This plate closes the arm clamp of a quadcopter from above and carries its electronics. We need 3,000 a year.

Datum: centre of the arm screws, Y forward.
- Arms lie flat against the underside. Eight M3 knurled nuts press in from above at (±7, ±10.2) and (±22, ±20); hole 4.2 mm, shank 1.5 mm.
- Flight boards: M3 countersunk screws from below on a 30.5 mm square at the datum, or M2 on a 20 mm square centred at Y -9. Heads are 6.72 and 4.48 mm across, 90°.
- Transmitter cradle: M2 countersunk from below, 20 mm square at Y -50.4. The transmitter gives off 16 W.
- Rear standoffs: M3 at (±12.3, -30.5) and (±12.3, -70).
- Two 5 mm posts pass in front at (±12.2, 29).

At full thrust a rear arm pries the plate's edge upward with about 79 N. Provide for small cable ties at the tail and beside the front arms. Keep it light.

The underside has to be flush, since the arms bear on it, and that sets the thickness. An M3 countersink is (6.72 - 3.2) / 2 = 1.76 mm deep. In 2.5 mm sheet it leaves 0.74 mm of straight hole; in 2 mm it would leave 0.24 mm. The nut shanks also end inside the sheet.

I rout the plate from 3K twill carbon fibre and epoxy sheet, 55 GPa and 500 MPa in bending, underside up, so that outline and countersinks come from one setting. The frame's sections are sized for that sheet. Phenolic laminate, at about 7 GPa, would bend some eight times as far under the prying arms.

The outline follows the loads: rounded lobes at the outer arm screws, where the arms pry, a waist between them, and a tail 31.4 mm wide for the standoffs and cradle. The front edge dips in the middle and stays about 2 mm clear of the two posts.

Windows between the screw holes save mass, and those in the tail let air reach the transmitter. Slots 1.6 mm wide at the tail and 2.2 mm wide near the front lobes take the cable ties.

The model, in FreeCAD:

```python
"""Upper plate."""

import math
import FreeCAD as App
import Part
from FreeCAD import Vector

PLATE_T = 2.5
M3_CLEAR = 3.2
M2_CLEAR = 2.2
M3_SINK, M2_SINK = 6.72, 4.48  # ISO 10642 heads
PRESS_NUT_HOLE = 4.2  # M3 broaching nut
INNER_SCREW = (7, 10.2)
OUTER_SCREW = (22, 20)
MID_POST = (12.3, -30.5)
TAIL_POST = (12.3, -70)
BAY_Y, BAY_SQUARE = -50.4, 20  # 20 x 20 video unit pattern, M2
STACK_SQUARE = 30.5  # 30.5 x 30.5 flight stack pattern, M3
MINI_STACK_Y, MINI_STACK_SQUARE = -9, 20  # 20 x 20 flight stack pattern, M2, sunk above the arms
UPPER_PLATE = [(0, -70.7, 0), (2.6, -70.7, 2.4), (3.7, -75.9, 1.5), (15.7, -74, 4), (15.7, -42.6, 25), (28.9, -19.5, 6),
               (19.5, -1.8, 17), (28.2, 17, 6), (24, 26, 5), (13, 24.5, 6), (0, 15.6, 3)]
UPPER_WINDOWS = [[(0, -67.6, 1.5), (6.2, -64, 0.8), (0, -51, 0.8)],
                 [(0, -34.7, 8), (6.1, -33.6, 2), (4.1, -28.8, 4), (0, -25.4, 2)]]
UPPER_EYE = [(9.8, -55.9, 0.8), (9.8, -46.2, 1.5), (3.8, -41.4, 1), (3.8, -48, 1.5)]
TIE_SLOTS = [((5.4, -70.6), (7.3, -70.6), 1.6), ((20, 5.4), (21.6, 9), 2.2)]  # for cable ties: ends, width


def contour(corners):
    """A face inside the corners, each rounded by its radius."""
    points = [Vector(x, y, 0) for x, y, _ in corners]
    ends = []
    for before, corner, after, (*_, radius) in zip(points[-1:] + points, points, points[1:] + points[:1], corners):
        come, go = (corner - before).normalize(), (after - corner).normalize()
        half_turn = come.getAngle(go) / 2
        reach = radius * math.tan(half_turn)
        middle = corner + (go - come).normalize() * (radius / math.cos(half_turn) - radius)
        ends.append((corner - come * reach, middle, corner + go * reach, come))
    edges = []
    for (_, _, start, _), (end, middle, leave, come) in zip(ends[-1:] + ends, ends):
        assert (end - start).dot(come) > 0.01, f"two radii overlap at {end}"
        edges.append(Part.LineSegment(start, end).toShape())
        edges.append(Part.Arc(end, middle, leave).toShape())
    return Part.Face(Part.Wire(edges))


def mirrored(corners):
    return [(-x, y, radius) for x, y, radius in reversed(corners)]


def across(half):
    """The whole of an outline that is symmetric about the centreline."""
    return [c for c in half if c[0] or c[2]] + [c for c in mirrored(half) if c[0]]


def pair(*points):
    return [(side * x, y) for x, y in points for side in (1, -1)]


def four(x, y, centre_y=0):
    return pair((x, centre_y + y), (x, centre_y - y))


def slot(a, b, width):
    """A face with round ends centred on a and b."""
    a, b = Vector(*a), Vector(*b)
    along = (b - a).normalize() * (width / 2)
    side = Vector(-along.y, along.x, 0)
    return Part.Face(Part.Wire([
        Part.LineSegment(a - side, b - side).toShape(),
        Part.Arc(b - side, b + along, b + side).toShape(),
        Part.LineSegment(b + side, a + side).toShape(),
        Part.Arc(a + side, a - along, a - side).toShape(),
    ]))


ARM_SCREWS = four(*INNER_SCREW) + four(*OUTER_SCREW)
STACK_SCREWS = four(STACK_SQUARE / 2, STACK_SQUARE / 2)
MINI_STACK_SCREWS = four(MINI_STACK_SQUARE / 2, MINI_STACK_SQUARE / 2, MINI_STACK_Y)
BAY_SCREWS = four(BAY_SQUARE / 2, BAY_SQUARE / 2, BAY_Y)
REAR_POSTS = pair(MID_POST, TAIL_POST)

up = Vector(0, 0, PLATE_T)
part = contour(across(UPPER_PLATE)).extrude(up)

openings = [contour(window) for window in [*map(across, UPPER_WINDOWS), UPPER_EYE, mirrored(UPPER_EYE)]]
for start, end, width in TIE_SLOTS:
    for a, b in zip(pair(start), pair(end)):
        openings.append(slot(a, b, width))
part = part.cut([face.extrude(up) for face in openings])

holes = [Part.makeCylinder(PRESS_NUT_HOLE / 2, PLATE_T, Vector(x, y, 0)) for x, y in ARM_SCREWS]
holes += [Part.makeCylinder(M3_CLEAR / 2, PLATE_T, Vector(x, y, 0)) for x, y in REAR_POSTS]
sinks = []
for screws, hole, sink in ((STACK_SCREWS, M3_CLEAR, M3_SINK), (MINI_STACK_SCREWS + BAY_SCREWS, M2_CLEAR, M2_SINK)):
    for x, y in screws:
        holes.append(Part.makeCylinder(hole / 2, PLATE_T, Vector(x, y, 0)))
        sinks.append(Part.makeCone(sink / 2, hole / 2, (sink - hole) / 2, Vector(x, y, 0)))
part = part.cut(holes).cut(sinks)

result = part.removeSplitter()
Part.show(result)
```
